A steel yoke moves to and fro at each end of an air-driven pump. It needs a cover that also holds the sensor watching it. Distances are outward from the rim of the casting.

- Rim: 61.8 x 167.3 mm, corners about 11 mm.
- Fixing: four flat pads on the casting's long sides, 32 mm from the centreline and 28 mm above and below centre. They are 13 mm wide and reach 16 mm behind the rim, with holes for M3 plastic screws 8 mm behind it.
- Yoke: 154 x 46 mm, reaching 29.1 mm. Screw heads 71.5 mm above and below centre reach 34.7 mm.
- Sensor: M12 barrel, 30 mm long, on the centreline with its face at 32.1 mm. Two 4 mm nuts set it.
- Cover and sensor may reach 62.1 mm.
- Acid fumes outside; removed for service.
- 1,600 a year.

The cover carries only a small sensor, so fumes and cost decide: PP, injection moulded, with an even 2.5 mm wall and 1.5° of draft.

It is 42 mm deep outside and 39.5 mm inside, which leaves about 4.5 mm beyond the screw heads. The sensor's inner nut then ends 3.4 mm behind the sensing face. The 12.5 mm hole lets the barrel slide while the nuts set its distance.

Four tabs reach 15 mm back over the pads, where the screws go in from the sides. They are 11 mm wide and 3.5 mm thick, stand 0.1 mm off the pads so that the cover slips on, and run 3 mm up the cover's side at their roots. With the screws out, the cover pulls straight off.

The tabs' 3.4 mm screw holes lie across the mould's opening direction. I drill them afterwards, which saves slides in the mould.

The model, in FreeCAD:

```python
"""End cover."""

import math

import FreeCAD as App
import Part
from FreeCAD import Vector

CLEAR = {3: 3.4, 4: 4.5, 5: 5.5, 6: 6.6}  # ISO 273 holes
DRAFT = 1
SLOPE = math.tan(math.radians(DRAFT))
PARTING_AT = 116
RIM_AT = 137
HOUSING_W, HOUSING_H, HOUSING_R = 62.5, 168, 11
COVER_L, COVER_WALL, COVER_R, COVER_DRAFT = 42, 2.5, 9, 1.5
COVER_W, COVER_H = (size - 2 * (RIM_AT - PARTING_AT) * SLOPE for size in (HOUSING_W, HOUSING_H))
TAB_Y = 28
TAB_T = 3.5
TAB_W = 11
TAB_L = 15
TAB_ROOT = 3
TAB_SCREW_AT = 129
PAD_X = 32
TAB_X = PAD_X + 0.1 + TAB_T
SENSOR_D = 12
TABS = [(side, y) for side in (1, -1) for y in (TAB_Y, -TAB_Y)]


def make_drafted_box(width, height, length, angle):
    """Stands on the XY plane, centred on Z, and narrows upwards."""
    x, y = width / 2, height / 2
    inset = length * math.tan(math.radians(angle))
    # A wedge narrows along its Y axis, so it is turned to stand along Z
    wedge = Part.makeWedge(-x, 0, -y, -y + inset, -x + inset, x, length, y, y - inset, x - inset)
    return wedge.rotated(Vector(0, 0, 0), Vector(1, 0, 0), 90)


def make_cover_form(wall):
    length = COVER_L - wall
    form = make_drafted_box(COVER_W - 2 * wall, COVER_H - 2 * wall, length, COVER_DRAFT)
    corners = [e for e in form.Edges if 1 < e.CenterOfMass.z < length - 1]
    form = form.makeFillet(HOUSING_R - wall, corners)
    rim = [e for e in form.Edges if e.CenterOfMass.z > length - 1e-3]
    return form.makeFillet(COVER_R - wall, rim)


def make_cover_moulding():
    cover = make_cover_form(0).cut(make_cover_form(COVER_WALL))

    root_t = TAB_T + COVER_WALL
    root = make_drafted_box(root_t, TAB_W, TAB_ROOT, DRAFT)
    cover = cover.multiFuse(
        [root.translated(Vector(side * (TAB_X - root_t / 2), y, 0)) for side, y in TABS]
    ).removeSplitter()

    tab = make_drafted_box(TAB_T, TAB_W, TAB_L, DRAFT / 2)
    tab = tab.rotated(Vector(0, 0, 0), Vector(1, 0, 0), 180)
    tips = [
        e
        for e in tab.Edges
        if e.CenterOfMass.z < -TAB_L + 1e-3 and abs(e.CenterOfMass.x) > TAB_T / 4
    ]
    tab = tab.makeChamfer(0.8, tips)
    cover = cover.multiFuse(
        [tab.translated(Vector(side * (TAB_X - TAB_T / 2), y, 0)) for side, y in TABS]
    ).removeSplitter()

    return cover.cut(Part.makeCylinder(SENSOR_D / 2 + 0.25, COVER_L + 2, Vector(0, 0, -1)))


cover = make_cover_moulding()
for side, y in TABS:
    start = Vector(side * TAB_X, y, TAB_SCREW_AT - RIM_AT)
    cover = cover.cut(Part.makeCylinder(CLEAR[3] / 2, TAB_T, start, Vector(-side, 0, 0)))

result = cover
Part.show(result)
```
